- Joins a 200 W servo motor to the inside of a robot's shoulder wall, so that the motor can slide to tension its belt.
- Datum: motor axis.
- Motor: 60 mm square flange, 6 mm thick, with a 50 mm pilot 2.5 mm high and four clearance holes for M4 on a 70 mm circle at 45°. Its screws come from the motor's side.
- Wall: 7 mm thick, with four slots for M4 at x ±28.5, y ±6. Those screws come from outside, where nobody can hold a nut inside.
- The motor weighs 1.3 kg, is 102 mm long and gives up to 1.9 N m.
- Cast walls stand close round the motor, so stay near its outline.
- Dry, indoors; 400 a year.

Both sets of screws must end in this plate, because neither side can take a nut. So it needs eight good threads in little thickness, and that points to steel. I cut it by laser from 5 mm S235, tap it in a jig and zinc plate it.

An M4x10 through the 6 mm motor flange has 4 mm in the thread. An M4x12 through washer and wall has 4.2 mm. In 5 mm of plate neither comes out at the far side.

The hole for the pilot is 50.3 mm. The slot screws' threads come within 2 mm of it, which is the narrowest metal in the piece. The outline follows the eight threads with radii of 4 and 4.5 mm and ends at 65 by 58.5 mm, so it hardly leaves the motor's own square.

CAD program (build123d, mm):

```python
"""J2 motor plate."""

import math
from types import SimpleNamespace as Sizes
from build123d import *

PITCH = {2: 0.4, 2.5: 0.45, 3: 0.5, 4: 0.7, 5: 0.8, 6: 1, 8: 1.25}
LOBE_SLOPE = 34
J2_SLOTS = (28.5, 6)
J2_PLATE_T = 5


def ring(count, pcd, start=0):
    return [(pcd / 2 * math.cos(math.radians(start + 360 * k / count)), pcd / 2 * math.sin(math.radians(start + 360 * k / count))) for k in range(count)]


def corners(x, y):
    return [(x, y), (-x, y), (-x, -y), (x, -y)]


def polar(r, degrees, x=0, y=0):
    return x + r * math.cos(math.radians(degrees)), y + r * math.sin(math.radians(degrees))


MOTOR = {
    1: Sizes(watts=200, torque=0.64, frame=60, pilot=50, pcd=70, m=4, shaft=(14, 30), parts=(52, 0, 18), cap=46, socket=(32, 0, 1), grams=(480, 220, 0, 100)),
    2: Sizes(watts=200, torque=0.64, frame=60, pilot=50, pcd=70, m=4, shaft=(14, 30), parts=(52, 32, 18), cap=46, socket=(0, 90 - LOBE_SLOPE, -1), grams=(480, 240, 480, 100)),
    3: Sizes(watts=100, torque=0.32, frame=40, pilot=30, pcd=46, m=4, shaft=(8, 25), parts=(54, 28, 18), cap=32, socket=(0, -90, -1), grams=(300, 90, 210, 50)),
    4: Sizes(watts=50, torque=0.16, frame=40, pilot=30, pcd=46, m=4, shaft=(8, 25), parts=(44, 0, 18), cap=32, socket=(39.5, 90, 1), grams=(210, 60, 0, 50)),
    5: Sizes(watts=30, torque=0.095, frame=25, pilot=20, pcd=28, m=2.5, shaft=(5, 22), parts=(38, 16, 14), cap=24, socket=(0, 90, 1), grams=(110, 30, 70, 25)),
    6: Sizes(watts=30, torque=0.095, frame=25, pilot=20, pcd=28, m=2.5, shaft=(5, 12), parts=(44, 0, 14), cap=24, socket=None, grams=(120, 30, 0, 25)),
}


def up(z, x=0, y=0):
    return Location((x, y, z))


def on(place, points):
    return [place * Pos(x, y) for x, y in points]


def mirrored(half):
    """A whole outline from its lower half, given from left to right."""
    return half + [(x, -y, r) for x, y, r in half[::-1] if y]


def outline(circles, inset=0, place=Location()):
    """The face inside circles joined by tangents, taken anticlockwise and shrunk by inset."""
    rounds = [(Vector(x, y), r - inset) for x, y, r in circles]
    if len(rounds) == 1:
        return Face(Wire([Edge.make_circle(rounds[0][1]).moved(place * Location(rounds[0][0]))]))
    pairs = list(zip(rounds, rounds[1:] + rounds[:1]))
    ways = [math.atan2((b - a).Y, (b - a).X) - math.acos((ra - rb) / (b - a).length) for (a, ra), (b, rb) in pairs]
    edges = []
    for k, ((a, ra), (b, rb)) in enumerate(pairs):
        sweep = (ways[k] - ways[k - 1]) % math.tau if ra > 0 else -((ways[k - 1] - ways[k]) % math.tau)
        rim = [Vector(math.cos(t), math.sin(t)) for t in (ways[k] - sweep, ways[k] - sweep / 2, ways[k])]
        edges += [Edge.make_three_point_arc(*[a + way * ra for way in rim]), Edge.make_line(a + rim[2] * ra, b + rim[2] * rb)]
    return Face(Wire(edges).moved(place))


def section(points, edge=0):
    """Half a section through a round piece, (radius, z) anticlockwise, its outer corners chamfered by edge."""
    out = []
    for before, here, after in zip(points[-1:] + points, points, points[1:] + points[:1]):
        a, b = Vector(here) - Vector(before), Vector(after) - Vector(here)
        size = min(edge, 0.4 * a.length, 0.4 * b.length)
        square = a.normalized().cross(b.normalized()).Z > 0.99
        out += [Vector(here) - a.normalized() * size, Vector(here) + b.normalized() * size] if size and square and here[0] else [Vector(here)]
    return Face(Wire.make_polygon([(p.X, 0, p.Y) for p in out]))


def cutter(places, steps):
    """Takes a round shape away at each place: (diameter, depth) from the mouth inward."""
    tool = Solid.revolve(section([(0, -steps[0][1]), *[(d / 2, -depth) for d, depth in steps], *([(0, -steps[-1][1])] if steps[-1][0] else [])]), 360, Axis.Z)
    with Locations(*places):
        add(tool, mode=Mode.SUBTRACT)


def drill(places, d, depth, point=False, above=0):
    cutter(places, [(d, -above), (d, depth), *([(0, depth + 0.18 * d)] if point else [])])


def tap(places, m, depth, through=False, above=0):
    """A thread at its major diameter; a blind one has its core drilled two pitches deeper."""
    core, end = round(m - PITCH[m], 2), depth + 2 * PITCH[m]
    cutter(places, [(m, -above), (m, depth), *([] if through else [(core, depth), (core, end), (0, end + 0.18 * core)])])


motor = MOTOR[2]
ear, (x, y) = polar(motor.pcd / 2, 45)[0], J2_SLOTS
with BuildPart() as plate:
    extrude(outline(mirrored([(-x, -y, 4), (-ear, -ear, 4.5), (ear, -ear, 4.5), (x, -y, 4)])), J2_PLATE_T)
    drill([up(J2_PLATE_T)], motor.pilot + 0.3, J2_PLATE_T)
    tap(on(up(J2_PLATE_T), ring(4, motor.pcd, 45) + corners(*J2_SLOTS)), 4, J2_PLATE_T, through=True)

result = plate.part
```
